Design the soft lining that seals a DN300 butterfly valve, against its disc and against both pipe flanges. It sits in an iron body and must stay put as the disc's rim drags across it.

Measured from the valve's centre, the iron seat is 320 mm in diameter and 64 mm wide, with 3 mm corner radii. A recess of 356 mm diameter in each side runs from the seat's flank, at 32 mm, to the metal pipe face at 39 mm. The pipe flanges are pulled up until they touch that metal.

The disc is 301.6 mm across its rounded rim. Its two hubs end in flats 145.5 mm from the centre and turn there through 90 degrees. Shafts of 35 mm pass through the lining at both hubs.

It meets water up to 100 °C, at 11 bar with the disc shut. We build 1,500 valves a year.

Hot water points to EPDM. It is compression moulded straight into the primed body, so the bond holds it when the rim drags across.

The cold bore is 300 mm: the rim bites 0.8 mm into 10 mm of rubber. Two flats at 144.5 mm let the hub ends press in by 1 mm at every angle, and 20 mm radii blend them into the bore. The shaft holes are 33.5 mm, so they grip the 35 mm shafts as a second seal.

The channel's sides cover the seat's flanks and stand 1.5 mm proud of the metal, which makes them the flange gaskets. Rubber hardly compresses in volume, so a groove from 350 to 356 mm gives it room; 2 mm of rubber stays on the groove's floor.

Bonded rubber cools about 5 percent thinner, so the bore is moulded at 299 mm, and the flats and pipe faces are shifted in the same way.

CAD program (OpenSCAD, mm):

```openscad
// Liner.

$fn = 180;

BORE_D = 300;
RING_D = 371;
LENGTH = 78;
RECESS_D = 356;
GASKET_D = 350;
MOUTH_R = 5;
FLAT = 144.5;  // flats on which the hubs seal
FLAT_BLEND = 20;
SEAT_D = 320;  // the iron inside the channel
SEAT_W = 64;
SEAT_R = 3;
PROUD = 1.5;  // rubber above the pipe face
HEM_T = 2;  // rubber on the floor of the groove
COLLAR_D = 33.5;  // holes that grip the shafts
CURE_SHRINK = 0.05;  // bonded rubber loses this share of its thickness as it cools; the mould allows for it

eps = 0.01;

// Where the mould puts a face of the liner so that it cools to its size, over the iron that it is bonded to.
function moulded(cold, iron) = cold + CURE_SHRINK * (cold - iron);

height = moulded(LENGTH + 2 * PROUD, SEAT_W);
bore_r = moulded(BORE_D, SEAT_D) / 2;

// Centre of the blend between a flat and the bore, and the direction in which it meets the bore
blend_y = moulded(2 * FLAT, SEAT_D) / 2 - FLAT_BLEND;
blend_x = sqrt(pow(bore_r - FLAT_BLEND, 2) - pow(blend_y, 2));
blend_a = atan2(blend_y, blend_x);

function arc(centre, r, from, to, steps) =
    [for (i = [0:steps]) let (a = from + (to - from) * i / steps) centre + r * [cos(a), sin(a)]];

// Outline of the waterway, widened all round by grow
function waterway(grow) =
    let (r = FLAT_BLEND + grow, step = blend_a / 36, n = 8)
    concat(
        arc([0, 0], bore_r + grow, -blend_a + step, blend_a - step, 70),
        arc([blend_x, blend_y], r, blend_a, 90, n),
        arc([-blend_x, blend_y], r, 90, 180 - blend_a, n),
        arc([0, 0], bore_r + grow, 180 - blend_a + step, 180 + blend_a - step, 70),
        arc([-blend_x, -blend_y], r, 180 + blend_a, 270, n),
        arc([blend_x, -blend_y], r, 270, 360 - blend_a, n)
    );

// What is turned out of the body for the liner: the seat, and a recess in each face.
module liner_room_profile() {
    difference() {
        translate([0, -height / 2])
            square([RECESS_D / 2, height]);
        translate([SEAT_D / 2, -SEAT_W / 2])
            offset(r = SEAT_R, $fn = 32)
                offset(delta = -SEAT_R)
                    square([LENGTH, SEAT_W]);
    }
}

// The waterway, with a rounded mouth at each end
module waterway_cutter() {
    // [z, widening] from the face inward
    mouth = [for (a = [0:11.25:90])
        [height / 2 - MOUTH_R + MOUTH_R * cos(a), MOUTH_R * (1 - sin(a))]];
    levels = concat(
        [[-height / 2 - eps, MOUTH_R]],
        [for (m = mouth) [-m[0], m[1]]],
        [for (i = [len(mouth) - 1:-1:0]) mouth[i]],
        [[height / 2 + eps, MOUTH_R]]
    );
    n = len(waterway(0));
    top = (len(levels) - 1) * n;

    polyhedron(
        points = [for (l = levels) for (p = waterway(l[1])) [p[0], p[1], l[0]]],
        faces = concat(
            [[for (i = [0:n - 1]) i]],
            [[for (i = [n - 1:-1:0]) top + i]],
            [for (k = [0:len(levels) - 2]) for (i = [0:n - 1])
                let (j = (i + 1) % n)
                each [
                    [k * n + i, (k + 1) * n + i, (k + 1) * n + j],
                    [k * n + i, (k + 1) * n + j, k * n + j]
                ]]
        ),
        convexity = 4
    );
}

// Drawn at the mould's size: cold, it has BORE_D, FLAT and PROUD
module liner() {
    difference() {
        rotate_extrude(convexity = 6)
            difference() {
                liner_room_profile();
                // relief for the rubber that the pipe flange displaces
                for (side = [0, 1])
                    mirror([0, side])
                        translate([GASKET_D / 2, SEAT_W / 2 + HEM_T])
                            square([(RING_D - GASKET_D) / 2, LENGTH]);
            }
        waterway_cutter();
        rotate([90, 0, 0])
            cylinder(d = COLLAR_D, h = 2 * RECESS_D, center = true, $fn = 96);
    }
}

liner();
```
